Pushed up 4 mm by the thumb, this part frees a pipette's volume dial and stays up; let go earlier, it locks again. With heights from the frame's deck and depths forward of the dial's axis, it meets a gear with 50 V teeth (7.5 mm radius, 0.55 mm deep, 2.1 to 5 mm below deck); a slot through the 2 mm deck, 8.2 mm wide at 8.25 to 9.65 mm depth and open 6.5 mm wide toward the gear; a 3.3 mm spring at 10 mm depth, pressing down with 3 to 4.3 N from a 5.2 mm wide cup; and a front panel, its inside at 11.8 mm between two rails 11.1 mm apart, with an opening 8.3 mm wide from 2.3 to 13 mm height and two facing beads, 9.6 mm apart at 29.4 mm. Twisting the dial puts 40 N sideways on it; it is steamed at 121 °C, and we need 60,000 a year.

One piece has to be bolt, thumb knob and detent spring. I mould it in PEI, which stays stiff in steam and springs back from the bending that the detent needs.

Seven V teeth share the 40 N, under 6 N each. Their lower ends are pointed, so they find the gaps. The 8.1 mm tail behind them runs against the slot's outer wall, so the gear can't push it out. It is 5 mm long, which leaves 1 mm in the slot when the slider is up.

Two arms reach 11 mm up to teeth that overlap the panel's beads by 0.65 mm. They thicken from 1.3 to 1.9 mm toward the root. Taken as 1.6 mm beams they press with about 3.7 N, which puts 3.7 x 11 / 1.38 = 29 MPa on the root. A 25° ramp makes parking easy, about 10 N with the spring; the 55° ramp behind it holds firmly.

The knob stands 1.5 mm proud and is cored from behind.

CAD program (CadQuery, mm):

```python
"""Lock slider. Z runs along the dial's axis, with the frame's deck at 183; forward is -Y."""

from math import cos, radians, sin, tan
import cadquery as cq

PLAY = 0.1
FOOT_Z = 142
TOP_Z = 242
FRONT_R, FRONT_LEAN, PANEL_WALL = 13, 0.01, 1.6
RAIL_IN = 5.6
FLANGE_Z = 181
DECK_Z = 183
LOCK_Z = 178
CLICKS, LOCK_R, LOCK_DEEP, LOCK_LEAD = 50, 7.5, 0.55, 0.7  # V teeth for click and lock, one for each 0.2 µL
KNOB_W = 8
KNOB_Z = 185.5
KNOB_H = 6.5
KNOB_PROUD = 1.5
SLIDER_Y, SLIDER_TOP_Z, PAWL_W, PAWL_Y = -8.3, 198, 6.4, -6.4
TAIL_W = 8.1
TAIL_Y = -9.6
ARM_X, ARM_T, DETENT_Z, DETENT_H, DETENT_RAMPS = 4.1, 1.3, 209, 0.65, (25, 55)  # easy to park, firm when parked
ARM_ROOT_T, ARM_W, ARM_TOP_Z = 1.9, 2.3, DETENT_Z + 1.9  # the arms thicken inward from tooth to root
LOCK_SPRING_Z = 196.5
CUP_W = 3.6


def block(width, y0, y1, z0, z1):
    return (
        cq.Workplane("XY", origin=(0, (y0 + y1) / 2, z0))
        .box(width, abs(y1 - y0), z1 - z0, centered=(True, True, False))
    )


def polar(r, angle):
    return r * cos(radians(angle)), r * sin(radians(angle))


def front_r(z):
    return FRONT_R + FRONT_LEAN * (z - FOOT_Z)


def serrations(*levels):
    """The ring of V teeth through (height, growth of its radius) pairs; where the radius changes, the teeth end in points."""
    tooth = ((LOCK_R - LOCK_DEEP, -0.08), (LOCK_R - LOCK_DEEP, 0.08), (LOCK_R, 0.45), (LOCK_R, 0.55))  # radius, share of a pitch
    sections = []
    for z, more in levels:
        points = [
            cq.Vector(*polar(r * (1 + more / LOCK_R), 90 + 360 * (k + share) / CLICKS), z)
            for k in range(CLICKS)
            for r, share in tooth
        ]
        sections.append(cq.Wire.makePolygon(points, close=True))
    return cq.Workplane(obj=cq.Solid.makeLoft(sections, True))


def detents(crest, z, side, y0, y1):
    """Two ramped teeth that point outward (side 1, on the lock's arms) or inward (-1, on the panel)."""
    easy, firm = ((DETENT_H + 0.2) / tan(radians(ramp)) + PLAY / 2 for ramp in DETENT_RAMPS)
    root = crest - side * (DETENT_H + 0.2)
    return (
        cq.Workplane("XZ", origin=(0, y0, 0))
        .polyline([(crest, z - side * PLAY / 2), (crest, z + side * PLAY / 2), (root, z + side * easy), (root, z - side * firm)])
        .close()
        .extrude(y0 - y1)
        .mirror("YZ", union=True)
    )


def front_cone(depth=0):
    """The cone of the front panel's outside, or one `depth` under it."""
    return (
        cq.Workplane("XZ")
        .polyline([(0, FOOT_Z), (FRONT_R - depth, FOOT_Z), (front_r(TOP_Z + 1) - depth, TOP_Z + 1), (0, TOP_Z + 1)])
        .close()
        .revolve(360, (0, 0, 0), (0, 1, 0))
    )


def rounded_prism(width, height, z, y0, y1, corner=1.2):
    return block(width, y0, y1, z - height / 2, z + height / 2).edges("|Y").fillet(corner)


knob = rounded_prism(KNOB_W, KNOB_H, KNOB_Z + KNOB_H / 2, -20, SLIDER_Y - 2).intersect(front_cone(-KNOB_PROUD))

# seven pointed teeth, under a heel that bears in the frame
pawl = (
    block(PAWL_W, SLIDER_Y, PAWL_Y, LOCK_Z, FLANGE_Z)
    .cut(serrations((LOCK_Z, PLAY + LOCK_DEEP), (LOCK_Z + LOCK_LEAD, PLAY), (FLANGE_Z, PLAY)))
    .union(block(PAWL_W, SLIDER_Y, -LOCK_R - 0.2, FLANGE_Z, DECK_Z))
)

# two tapered detent arms
arm_x = ARM_X + ARM_T / 2
arms = (
    cq.Workplane("XZ", origin=(0, SLIDER_Y, 0))
    .polyline([
        (arm_x, SLIDER_TOP_Z),
        (arm_x, ARM_TOP_Z),
        (arm_x - ARM_T, ARM_TOP_Z),
        (arm_x - ARM_T, DETENT_Z),
        (arm_x - ARM_ROOT_T, SLIDER_TOP_Z),
    ])
    .close()
    .extrude(ARM_W)
    .mirror("YZ", union=True)
)

slider = (
    block(2 * (RAIL_IN - 2 * PLAY), SLIDER_Y - 5, SLIDER_Y, DECK_Z, SLIDER_TOP_Z)  # the plate lands on the deck
    .intersect(front_cone(PANEL_WALL + PLAY))
    .union(block(TAIL_W, TAIL_Y, SLIDER_Y, LOCK_Z, DECK_Z))
    .union(arms)
    .union(detents(ARM_X + (ARM_T + PLAY) / 2 + DETENT_H, DETENT_Z, 1, SLIDER_Y, SLIDER_Y - ARM_W))
    .union(knob)
    .union(pawl)
    .cut(block(CUP_W, -15, SLIDER_Y, LOCK_SPRING_Z, SLIDER_TOP_Z))
)
for height, deep in ((KNOB_H + 4, 2), (KNOB_H - 3.5, 4.5)):  # cored from behind
    slider = slider.cut(
        cq.Workplane("XZ", origin=(0, SLIDER_Y, KNOB_Z + KNOB_H / 2))
        .rect(KNOB_W - 2.8 - deep / 4, height)
        .extrude(deep, taper=1)
    )

result = slider
```
